The lower arm of a V-shaped gym lever runs from a 130 mm drum to a 60 mm round boss, with parallel axes 822 mm apart, and two long members joined by side webs make up the arm. Design the member on the inside of the V: its centreline passes 50.5 mm from the drum's axis and 15.5 mm from the boss's. At the elbow it meets the upper arm's member, a 120 x 25 mm box tube with 2 mm walls, at 70.7 degrees between centrelines. The webs stand 100 mm apart over their outer faces. A hand pulls with up to 1 kN, 920 mm from the drum, and 600 members are needed a year.

This member works as one chord of a deep arm. The hand's moment is at most 1 kN x 920 mm = 920 N m. Shared by two chords 101 mm apart, it gives 9.1 kN along each. A 120 x 25 x 2 mm S235 box tube has about 550 mm² of section, so the stress is near 16 MPa. The same section as the upper member lets the two meet edge to edge.

The elbow end is sawn 54.7 degrees off square, half the turn between the members, so both show the same cut face. The inner corner of the cut comes down almost to the drum.

The other end is milled to a 30 mm radius that fits the boss. The tube's outer face lies 2 mm below the top of the boss, which leaves a corner for the weld. The 120 mm width leaves 10 mm outside each web for its weld. A 4 mm vent in the inner face lets hot gas out.

CAD program (CadQuery, mm):

```python
"""Lower inner flange. The origin is where the elbow cut crosses its centreline; z runs toward the boss
and y away from the drum, whose axis lies at y = -50.5, z = -71.3."""

from math import asin, cos, degrees, radians, sin, tan
import cadquery as cq

SHEET = 2
FLANGE_TUBE = W, H, WALL = 120, 25, SHEET                              # box tube; corner radius two walls
VENT = 4                                                               # in tubes that are welded shut
HUB_D = 70
UPPER_L, UPPER_SLOPE, LOWER_L, LOWER_SLOPE = 535, 16, 822, 49
DRUM_D = 130
BOSS_D = 60
FLANGE_INSET = 2
FLANGE_Y = DRUM_D / 2 - FLANGE_INSET - H / 2

UPPER_TAPER, LOWER_TAPER = (degrees(asin((DRUM_D - d) / 2 / l)) for l, d in ((UPPER_L, HUB_D), (LOWER_L, BOSS_D)))
ELBOW_MITRE = 90 - (UPPER_SLOPE + LOWER_SLOPE + UPPER_TAPER + LOWER_TAPER) / 2
MITRE_Z = FLANGE_Y * tan(radians(ELBOW_MITRE))


def box_tube(section, length, start):
    """A length of box tube along z, its start tilted about x."""
    w, h, wall = section
    outer = cq.Sketch().rect(w, h).vertices().fillet(2 * wall)
    bore = cq.Sketch().rect(w - 2 * wall, h - 2 * wall).vertices().fillet(wall)
    rise = h * tan(radians(start))
    waste = (
        cq.Workplane("YZ")
        .polyline([(-h, -rise), (h, rise), (h, -rise)])
        .close()
        .extrude(w, both=True)
    )
    blank = cq.Workplane("XY", origin=(0, 0, -h))
    return (
        blank.placeSketch(outer).extrude(length + h)
        .cut(blank.placeSketch(bore).extrude(length + h))
        .cut(waste)
    )


# The round at the tip that the flange is coped to
cope_y = LOWER_L * sin(radians(LOWER_TAPER)) - FLANGE_Y
length = LOWER_L * cos(radians(LOWER_TAPER)) - MITRE_Z
cope = (
    cq.Workplane("YZ")
    .center(cope_y, length)
    .circle(BOSS_D / 2)
    .extrude(W, both=True)
)

vent = (
    cq.Workplane("XZ", origin=(0, -H / 2, length / 4))
    .circle(VENT / 2)
    .extrude(-2 * WALL)
)

result = box_tube(FLANGE_TUBE, length, ELBOW_MITRE).cut(vent).cut(cope)
```
